The swivel axis of a small robot is driven by a toothed belt. This pulley sits on the end of the reducer's hollow input shaft. The datum is the shaft's end face.

- Shaft: 42 mm outside, 29 mm bore, six M3 threads 5.5 mm deep on a 35.5 mm circle.
- A 27 mm cable tube runs through the middle and must stay clear.
- Belt: 9 mm wide, 3 mm pitch, with its centre 6.25 mm beyond the end face. The motor's pulley has 48 teeth and the ratio is one to one.
- The endless belt slides on from the free end.
- Up to 2.4 N m at about 5000 rpm.
- Dry inside a closed base; 1,200 a year.

One to one means 48 teeth, which gives a tip diameter of 45.08 mm. The toothed track is 10.5 mm long for the 9 mm belt and lies wholly beyond the shaft's end.

Only the shaft side has a flange, a 48 mm collar. A second flange would stop the endless belt from sliding on. The same collar is bored to 42 mm for 3 mm of its length and slips over the shaft, which centres the pulley.

The 29 mm bore leaves 1 mm all round the cable tube. Between that bore and the tooth roots there is just room for six 3.4 mm holes, with at least 1.5 mm of metal on each side. The load on each screw is small: 2.4 / (6 × 0.01775) = 23 N.

6061 keeps the fast-turning inertia low. The blank is turned, then the mill cuts the tooth grooves and drills the holes.

CAD program (build123d, mm):

```python
"""J1 reducer pulley."""

import math
from collections import namedtuple
from functools import cache
from build123d import *

STOCK = 2
LEAD_IN = 0.5
EDGE = 0.3
PITCH_OF = {2.5: 0.45, 3: 0.5, 4: 0.7, 5: 0.8, 6: 1, 8: 1.25, 10: 1.5}
CLEAR = {2.5: 2.9, 3: 3.4, 4: 4.5, 5: 5.5, 6: 6.6, 8: 9, 10: 12}


def flat(z, way=1):
    return Plane((0, 0, z), (1, 0, 0), (0, 0, way))


def side(y, way=-1):
    return Plane((0, y, 0), (1, 0, 0), (0, way, 0))


def across(x, way=1):
    return Plane((x, 0, 0), (0, 1, 0), (way, 0, 0))


def polar(r, angle, centre=(0, 0)):
    return centre[0] + r * math.cos(math.radians(angle)), centre[1] + r * math.sin(math.radians(angle))


def bolt_circle(d, count, start=0, centre=(0, 0)):
    return [polar(d / 2, start + 360 * k / count, centre) for k in range(count)]


def arcs(circles):
    """Start, middle and end of each arc of an outline."""
    normals = [math.degrees(math.atan2(b[1] - a[1], b[0] - a[0]) - math.acos((a[2] - b[2]) / math.dist(a[:2], b[:2])))
               for a, b in zip(circles, circles[1:] + circles[:1])]
    result = []
    for (u, v, r), first, last in zip(circles, normals[-1:] + normals[:-1], normals):
        turn = (last - first) % 360 if r > 0 else -((first - last) % 360)
        result.append([polar(r, first + turn * k / 2, (u, v)) for k in range(3)])
    return result


def sketch(circles, plane=Plane.XY):
    if len(circles) == 1:
        return plane * Face(Wire.make_circle(circles[0][2], Plane((*circles[0][:2], 0))))
    bows, edges = arcs(circles), []
    for bow, following in zip(bows, bows[1:] + bows[:1]):
        edges += [Edge.make_three_point_arc(*bow), Edge.make_line(bow[2], following[0])]
    return plane * Face(Wire(edges))


def seat(face, level, at=(0, 0)):
    """The plane that looks along face ("+Y") at that level, with its origin on the point at: (x, y), (x, z) or (y, z)."""
    way, k = int(face[0] + "1"), "XYZ".index(face[1])
    plane = (across, side, flat)[k](level, way)
    return Plane((*at[:k], level, *at[k:]), plane.x_dir, plane.z_dir)


def prism(axis, circles, start, end, draft=0, mode=Mode.ADD):
    """An outline extruded along an axis; with draft it narrows toward the end."""
    plane = {"X": across, "Y": side, "Z": flat}[axis]
    way = (plane(end).origin - plane(start).origin).normalized()
    face = sketch(circles, plane(start))
    return extrude(face if face.normal_at().dot(way) > 0 else -face, abs(end - start), taper=draft, mode=mode)


def spun(face, at, profile, mode=Mode.ADD):
    """A closed profile of (radius, level) revolved about an axis through the point at."""
    plane = seat(face, 0, at)
    return revolve(plane * Face(Wire.make_polygon([(r, 0, h) for r, h in profile])), Axis(plane.origin, plane.z_dir), mode=mode)


Cut = namedtuple("Cut", "kind name face level at d depth more", defaults=[None])


def drilled(name, face, level, at, d, depth):
    return Cut("drill", name, face, level, at, d, depth)


def pilot_hole(cut):
    """Diameter and full depth of the drill that goes before a tap or reamer."""
    if cut.kind == "tap":
        return round(cut.d - PITCH_OF[cut.d], 1), cut.depth + 2 * PITCH_OF[cut.d]
    return cut.d - 0.2, cut.depth + 1


def machine(cuts, frame=Location()):
    """Takes the features out of the piece that is being built."""
    for cut in cuts:
        way, r, low = int(cut.face[0] + "1"), cut.d / 2, -cut.depth
        if cut.kind == "thread":
            continue
        if cut.kind in ("face", "pocket"):
            above = 4 * STOCK if cut.kind == "face" else 0
            tool = prism(cut.face[1], cut.at, cut.level + way * low, cut.level + way * above, mode=Mode.PRIVATE)
            add(frame * tool, mode=Mode.SUBTRACT, clean=False)
            continue
        if cut.kind == "bore":
            profile = [(0, 0), (r + LEAD_IN, 0), (r, -LEAD_IN), (r, low), (0, low)]
        elif cut.kind == "spigot":
            profile = [(r - LEAD_IN, 0), (cut.more / 2, 0), (cut.more / 2, low), (r, low), (r, -LEAD_IN)]
        elif cut.kind == "groove":
            profile = [(r, 0), (cut.more / 2, 0), (cut.more / 2, low), (r, low)]
        elif cut.kind in ("tap", "ream") and not cut.more:
            d, deep = pilot_hole(cut)
            profile = [(0, 0), (r, 0), (r, low), (d / 2, low), (d / 2, -deep), (0, -deep - 0.18 * d)]
        else:
            profile = [(0, 0), (r, 0), (r, low), (0, low)]
        tool = Solid.revolve(Face(Wire.make_polygon([(u, 0, v) for u, v in profile])), 360, Axis.Z)
        add([frame * seat(cut.face, cut.level, p).location * tool for p in cut.at], mode=Mode.SUBTRACT, clean=False)


Turned = namedtuple("Turned", "start outside inside cuts grooves mouths", defaults=[(), (), (), ()])


def contour(start, steps, way):
    """Points (radius, z) along the steps, with the outer corners chamfered. way: 1 outside, -1 inside."""
    points = []
    for k, (d, end) in enumerate(steps):
        for z, other, on in ((start, steps[k - 1][0] if k else None, 1), (end, steps[k + 1][0] if k + 1 < len(steps) else None, -1)):
            proud = other is None or way * (d - other) > 3 * EDGE
            points += [(d / 2 - way * EDGE, z), (d / 2, z + on * EDGE)][::on] if proud else [(d / 2, z)]
        start = end
    return points


def turn(piece):
    plain = [(piece.inside[0][0] / 2 if piece.inside else 0, z) for z in (piece.start, piece.outside[-1][1])]
    inside = contour(piece.start, piece.inside, -1) if piece.inside and not piece.mouths else plain
    spun("+Z", (0, 0), contour(piece.start, piece.outside, 1) + inside[::-1])
    for d, z, width in piece.grooves:
        ring(d + 8, d, z, z + width, Mode.SUBTRACT)
    machine(piece.cuts)


def ring(outer, bore, z0, z1, mode=Mode.ADD):
    spun("+Z", (0, 0), [(bore / 2, z0), (outer / 2, z0), (outer / 2, z1), (bore / 2, z1)], mode)


def slot(at, d, travel, angle=0):
    return [(*polar(way * travel / 2, angle, at), d / 2) for way in (-1, 1)]


Unit = namedtuple("Unit", "size od flange pcd screw body depth top low bore shaft out out_pcd out_count out_screw hub hub_pcd rated grams")
J1_UNIT = Unit(25, 115, 9, 102, 4, 90, 27.5, 21, 33.5, 29, 35, 76, 57, 12, 4, 42, 35.5, 63, (1430, 480, 150))
HUB_SCREWS = 6


def hub_holes(unit):
    return bolt_circle(unit.hub_pcd, HUB_SCREWS)


Belt = namedtuple("Belt", "teeth span width")
J1_BELT = Belt(48, 51, 9)
BELT_PITCH = 3
BELT_LAND = 0.38
GROOVE_D = 2
GROOVE_DEPTH = 1.3
BELT_PLAY = 1.5


def tip_radius(belt):
    return belt.teeth * BELT_PITCH / (2 * math.pi) - BELT_LAND


def cut_teeth(belt, z0, z1):
    tool = prism("Z", slot((tip_radius(belt) - GROOVE_DEPTH + GROOVE_D, 0), GROOVE_D, GROOVE_D), z0, z1, mode=Mode.PRIVATE)
    add([Rot(0, 0, 360 * k / belt.teeth) * tool for k in range(belt.teeth)], mode=Mode.SUBTRACT)


PORT_THREAD = 12
PITCH_OF[PORT_THREAD] = 1
RingPulley = namedtuple("RingPulley", "unit belt web collar")
J1_RING = RingPulley(J1_UNIT, J1_BELT, 11.5, 3)


def ring_teeth(pulley):
    return -pulley.web, pulley.belt.width + BELT_PLAY - pulley.web


def ring_blank(pulley):
    d = round(2 * tip_radius(pulley.belt), 2)
    return Turned(-pulley.web, [(d, ring_teeth(pulley)[1]), (round(d + 3), pulley.collar)], [(pulley.unit.bore, 0), (pulley.unit.hub, pulley.collar)],
                  [drilled("hub screws", "-Z", -pulley.web, hub_holes(pulley.unit), CLEAR[3], pulley.web)])


def ring_pulley(pulley):
    with BuildPart() as wheel:
        turn(ring_blank(pulley))
        cut_teeth(pulley.belt, *ring_teeth(pulley))
    return wheel.part


@cache
def make_j1_reducer_pulley():
    return ring_pulley(J1_RING)


result = make_j1_reducer_pulley()
```
